Closes a valve's gearbox outdoors and carries one end of the gear's hub. Datum: underside and hub axis; x towards the worm, y across.
- Housing rim, with a 0.5 mm gasket: x from -51 to 99; half width 57 at the front, 68 from x = -8 to 42, then 66.
- Hub: 44.9 mm journal through the lid, its O-ring 4.5 mm above the underside; about 4 kN sideways in normal work.
- Six M6 x 16 hexagon screws at (-42, ±48.5), (34, ±58.5), (90, ±55); threads 12 mm deep.
- Two 6 mm dowels at (56, ±48), standing 4.5 mm above the gasket. Their spacing may be out by 0.04 mm.
- Position cap: 74 mm across, turning 10 mm above the underside, read against fixed marks.
- Rating plate: 33 x 47 mm, flat, centred at x = 77.
- Yearly number: 400.

The lid is a bearing as well as a cover, so it must be stiff and accurately placed. It is sand cast in iron, 9 mm thick over most of its area and 7 mm at the two corners on the worm's side. The hub presses with 4 kN / (45 x 5.1) = 17 MPa beside its O-ring.

Two round holes would not reliably fit dowels whose spacing varies. So one hole is round, and the other is a slot, 7 x 6.04 mm, that points at it. The slot takes the spacing error and still stops the lid from turning. Both are blind, 5.5 deep, which leaves 3.5 mm of iron above and no way in for rain.

The hub bore has a 60° lead-in underneath, so the O-ring slides in uncut. Screw seats are sunk to 5.5 mm, which puts 10 mm of thread in the housing. Three raised lands, 90° apart, lie just outside the cap as its marks.

CAD program (CadQuery, mm):

```python
"""Lid."""

import math

import cadquery as cq

DRAFT = 2
CLEAR = {6: 6.6, 8: 9, 12: 13.5}  # clearance holes
LEAD_IN = 0.7
GEAR_OUTLINE = [(-51, 57), (-8, 68), (42, 68), (50, 66), (99, 66)]  # upper half, at the lid
LID_T = 7
PANEL_T = 9
LID_SEAT = 5.5
LID_SEAT_D = 15
LID_SCREWS = [(x, side * y) for x, y in ((-42, 48.5), (34, 58.5), (90, 55)) for side in (1, -1)]
DOWELS, DOWEL_D, DOWEL_L, DOWEL_SINK = [(56, 48), (56, -48)], 6, 12, 7  # they take the hub's side load on the lid
DOWEL_DEPTH, DOWEL_SLOT = DOWEL_L - DOWEL_SINK + 0.5, (7, DOWEL_D + 0.04)  # in the lid the upper dowel has a round hole, the lower a slot that points at it
PANEL_CORNER = [(21, 72), (44, 58), (102, 42), (102, 72)]  # the lid is lower at its rear corners
MARK_R, MARK_SIZE = 45, (7, 24)  # lands that the pointer is read against
JOURNAL_D = 45


def gear_outline():
    points = [(x, -y) for x, y in GEAR_OUTLINE] + GEAR_OUTLINE[::-1]
    return cq.Sketch().polygon(points + points[:1]).vertices().fillet(5)


def lid_casting(stock=0):
    """A plate with a raised panel, with stock underneath."""
    lid = (
        cq.Workplane("XY", origin=(0, 0, -stock))
        .placeSketch(gear_outline())
        .extrude(PANEL_T + stock, taper=DRAFT)
        .faces(">Z")
        .edges()
        .fillet(2)
    )

    low = cq.Wire.makePolygon([cq.Vector(x, y, LID_T) for x, y in PANEL_CORNER], close=True)
    high = low.offset2D(PANEL_T * math.tan(math.radians(20)), "intersection")[0]
    high = high.moved(cq.Location((0, 0, PANEL_T)))
    corner = cq.Workplane(obj=cq.Solid.makeLoft([low, high], True))
    lid = lid.cut(corner).cut(corner.mirror("XZ"))

    mark = (
        cq.Workplane("XY", origin=(MARK_R, 0, PANEL_T))
        .placeSketch(cq.Sketch().rect(*MARK_SIZE).vertices().fillet(1.5))
        .extrude(1, taper=20)
    )
    for angle in (90, 180, 270):
        lid = lid.union(mark.rotate((0, 0, 0), (0, 0, 1), angle))
    return lid


result = (
    lid_casting()
    .faces("<Z")
    .workplane(origin=(0, 0, 0))
    .cskHole(JOURNAL_D, JOURNAL_D + 2 * LEAD_IN, 60)
    .copyWorkplane(cq.Workplane("XY", origin=(0, 0, PANEL_T)))
    .pushPoints(LID_SCREWS)
    .cboreHole(CLEAR[6], LID_SEAT_D, PANEL_T - LID_SEAT)
    .copyWorkplane(cq.Workplane("XY"))
    .pushPoints(DOWELS[:1])
    .circle(DOWEL_D / 2)
    .cutBlind(DOWEL_DEPTH)
    .copyWorkplane(cq.Workplane("XY"))
    .pushPoints(DOWELS[1:])
    .slot2D(*DOWEL_SLOT, 90)
    .cutBlind(DOWEL_DEPTH)
)
```
